The battery of a floor robot is changed from below through a hatch, which also carries the 118 g pack while the robot runs, 9.5 mm above the floor. Taking x rearward and y left from the robot's middle, and depth upward from the outer face, the recess spans x −83.2 to −25.8 and y ±44.2, widens to y ±49 between x −56.2 and −30.8, and has round lobes of R6.9 about two 2.9 mm screws at (−44.5, ±51.5); a land of R20 about x −102 cuts into its front edge. The ledge is 1.8 mm deep, the pack's face 2.2 mm, and the screws clamp on seats 5 mm deep in 8.2 mm holes. The maker needs 100,000 a year and the user has only a screwdriver.

A flat ABS moulding, 1.8 mm thick, fills the recess flush and lies against the ledge. While the robot runs the ledge is above it, so the two screws, 103 mm apart, carry the pack. The pack weighs only 1.2 N: even on hinged ends, a plate 56 mm wide with E = 2200 MPa sags 1.2 × 103³ / (48 × 2200 × 27.4) = 0.45 mm, so stiffness is no issue. Four low ribs on the inside stand 0.4 mm proud and just reach the cells of a pack of full thickness, 14.8 mm, without clamping the whole face. They limit its play but do not squeeze it, so a thinner pack can still rattle.

The outline stays 0.5 mm inside the recess all round. That leaves room for the gate's mark on the rear edge, which then needs no trimming.

At each screw a cup reaches down to the seat at 5 mm. Its floor is 1.5 mm thick and the head, 2.4 mm high, ends 1.1 mm below the outer face, so it cannot scratch the floor. The cups also locate the hatch in the 8.2 mm holes. Everything draws in one direction and the mould needs no slides.

CAD program (CadQuery, mm):

```python
"""Battery hatch. x and y are the robot's; z runs down toward the floor, with the outer face at z = CHIN, so depth is CHIN - z."""

import cadquery as cq

DRAFT = 1
CHIN = 60.5
BIG = 2.9  # thread-forming screws
CLEAR = {BIG: 3.2}
HATCH = (-83, -26, 44)  # front, rear, half width
HATCH_STEP, HATCH_EAR, HATCH_SCREW, HATCH_T, CUP_Z = (-56, -31, 48.8), 6.7, (-44.5, 51.5), 1.8, 55.5
CELL_BAY = (-80.6, -28, 41)
CELL_FLOOR = 43.5
PACK, PACK_Y = (51, 58, 14.8), -11.3  # four AA cells, IEC HR6, side by side; the room on their left takes plug and lead
CASTER_X = -102
CASTER_WELL = 19


def both(points):
    return [(x, s * y) for s in (-1, 1) for x, y in points]


def slab(x0, x1, half, r, inset):
    """A plate of the hatch's thickness with rounded corners."""
    return (
        cq.Workplane("XY", origin=((x0 + x1) / 2, 0, CHIN - HATCH_T))
        .rect(x1 - x0 - 2 * inset, 2 * (half - inset))
        .extrude(HATCH_T)
        .edges("|Z")
        .fillet(r - inset)
    )


def inward(z):
    """A workplane at z that faces into the robot."""
    return cq.Workplane(cq.Plane(origin=(0, 0, z), xDir=(1, 0, 0), normal=(0, 0, -1)))


ears = both([HATCH_SCREW])
inset = 0.3  # 0.5 clear of its recess, for the gate's mark

hatch = (
    slab(*HATCH, 2.5, inset)
    .union(slab(*HATCH_STEP, 3, inset))
    .edges("|Z")
    .edges(cq.selectors.BoxSelector(
        (HATCH_STEP[0], -HATCH[2], CHIN - HATCH_T), (HATCH_STEP[1], HATCH[2], CHIN)
    ))
    .fillet(1.5)
)
plate = cq.Workplane("XY", origin=(0, 0, CHIN - HATCH_T))
hatch = hatch.union(plate.pushPoints(ears).circle(HATCH_EAR - inset).extrude(HATCH_T))
hatch = hatch.cut(plate.center(CASTER_X, 0).circle(CASTER_WELL + 1.2 + inset).extrude(HATCH_T))

# screw cups
hatch = hatch.union(
    inward(CHIN - 1).pushPoints(ears).circle(HATCH_EAR - 5.5 / 2).extrude(CHIN - 1 - CUP_Z, taper=DRAFT)
)
hatch = hatch.cut(
    inward(CHIN + 0.1).pushPoints(ears).circle(6 / 2).extrude(CHIN + 0.1 - (CUP_Z + 1.5), taper=DRAFT)
)
hatch = hatch.cut(
    inward(CHIN).pushPoints(ears).circle(CLEAR[BIG] / 2).extrude(CHIN - (CUP_Z - 1))
)

# bear on the cells
rib_x0, rib_x1 = CELL_BAY[0] + 3, CELL_BAY[1] - 3
rib_z = CELL_FLOOR + PACK[2]
hatch = hatch.union(
    cq.Workplane("XY", origin=(0, 0, rib_z))
    .pushPoints([((rib_x0 + rib_x1) / 2, PACK_Y + y) for y in (-21, -7, 7, 21)])
    .rect(rib_x1 - rib_x0, 1.2)
    .extrude(CHIN - 1 - rib_z)
)

result = hatch
```
